The controller of a prosthetic knee lives inside the shin, in a space that rain can enter. This part is the tray that holds the circuit board. A lid closes it.

From the centre of the tray's underside, X along it:
- Board: 80 x 25 x 0.8, with three 2.2 holes at (36.5, ±10) and (-30, 9.5). It needs 3.5 mm clear above and 0.5 below.
- Lid: 1.2 thick, with four 2.2 mm tapping screws at (±47.9, ±11.1). A bead of peelable silicone seals it to the tray's rim. Three pegs under it, 4 long and 2.8 across at the tip, stand over the board's holes and hold the board down.
- Cables: a rubber grommet in the middle of each short end. Its body is 13.6 wide at the top and 12.4 at the foot, 6.1 high, with a gap of 1.3 between its flanges. The lid squeezes it by 0.7.
- Room: 108 x 32, and 9 deep with lid, not counting the screws' heads; a damper moves close behind.
- Mount: the flat underside rests on two rails along it, 3 wide at Y = ±7. Reclosable tape between them, 48 x 10 and centred at (-20, 0), holds the tray.

It should not feed a fire if the electronics fail, and must stand knocks and -10 to 60 °C. 5,000 a year.

A shallow tray with pegs and bosses suits injection moulding, and V0-rated PC-ABS resists both fire and knocks.

The tray is 102 x 28.4 x 6.6, or 7.8 deep with its lid. Walls are 1.2 throughout, drafted 1°. The board rests on three stepped pegs at 1.8 height, which leaves 0.6 under it and 4 above. Three pegs off a rectangle let it go in only one way.

Each end wall has a notch 13 wide at the mouth and 11.8 at the floor, 5.4 deep. That is 0.3 a side tighter than the grommet, and the taper wedges it as the lid pushes it down.

The screw bosses stand in the corners and blend into the walls with 1 mm radii. Their core holes taper from 1.8 to 1.6 for the tapping screws. The floor meets the walls with 0.6 inside and 1.8 outside, which keeps the wall even round the bend.

The model, in build123d:

```python
"""Board housing."""

import math
from build123d import *

def tan(degrees):
    return math.tan(math.radians(degrees))


SIDES = (1, -1)
FORE = (1, 0, 0)
AFT = (-1, 0, 0)
STANDING = (Align.CENTER, Align.CENTER, Align.MIN)
DRAFT = 1
BOX_L, BOX_W, BOX_H, BOX_WALL, BOX_CORNER = 102, 28.4, 6.6, 1.2, 3
BOX_FILLET, BOX_BOSS_R, BOX_BOSS_BLEND = BOX_WALL / 2, 2.3, 1
BOX_SCREWS = [(i * (BOX_L / 2 - 3.1), j * (BOX_W / 2 - 3.1)) for i in SIDES for j in SIDES]
BOARD_T = 0.8
BOARD_Z = 1.8
BOARD_PEGS = [(36.5, 10), (36.5, -10), (-30, 9.5)]
SEAL_W = 13
SEAL_TAPER = 0.6


def outline(points, plane=Plane.XZ):
    with BuildSketch(plane) as sketch:
        with BuildLine():
            Polyline(*points, close=True)
        make_face()
    return sketch.sketch


def box_outline(z, inset=0):
    with BuildSketch(Plane.XY.offset(z)) as sketch:
        RectangleRounded(BOX_L - 2 * inset, BOX_W - 2 * inset, BOX_CORNER - inset)
    return sketch.sketch


def seal_outline(x, wider=0, top=BOX_H):
    half = SEAL_W / 2 + wider
    return outline([(SEAL_TAPER - half, BOX_WALL), (half - SEAL_TAPER, BOX_WALL), (half, top), (-half, top)], Plane.YZ.offset(x))


lean = BOX_H * tan(DRAFT)
with BuildPart() as housing:
    loft([box_outline(0, lean), box_outline(BOX_H)])
    fillet(housing.edges().group_by(Axis.Z)[0], BOX_FILLET + BOX_WALL)
    with BuildPart(mode=Mode.SUBTRACT) as room:
        with BuildSketch(Plane.XY.offset(BOX_H)) as mouth:
            RectangleRounded(BOX_L - 2 * BOX_WALL, BOX_W - 2 * BOX_WALL, BOX_CORNER - BOX_WALL)
            with Locations(*BOX_SCREWS):
                Circle(BOX_BOSS_R, mode=Mode.SUBTRACT)
            fillet(mouth.vertices(), BOX_BOSS_BLEND)
        extrude(amount=BOX_WALL - BOX_H, taper=DRAFT)
        fillet(room.edges().group_by(Axis.Z)[0], BOX_FILLET)
    with Locations(*[(x, y, BOX_WALL) for x, y in BOARD_PEGS]):
        Cone(2, 1.9, BOARD_Z - BOX_WALL, align=STANDING)
        Cone(1.05, 1, BOARD_Z + BOARD_T - BOX_WALL - 0.1, align=STANDING)
    for x, y in BOX_SCREWS:
        with Locations((x, y, 0.8)):
            Cone(0.8, 0.9, BOX_H - 0.8, align=STANDING, mode=Mode.SUBTRACT)
    extrude(seal_outline(BOX_L / 2 - 3), 4, dir=FORE, mode=Mode.SUBTRACT)
    extrude(seal_outline(3 - BOX_L / 2), 4, dir=AFT, mode=Mode.SUBTRACT)

result = housing.part
```
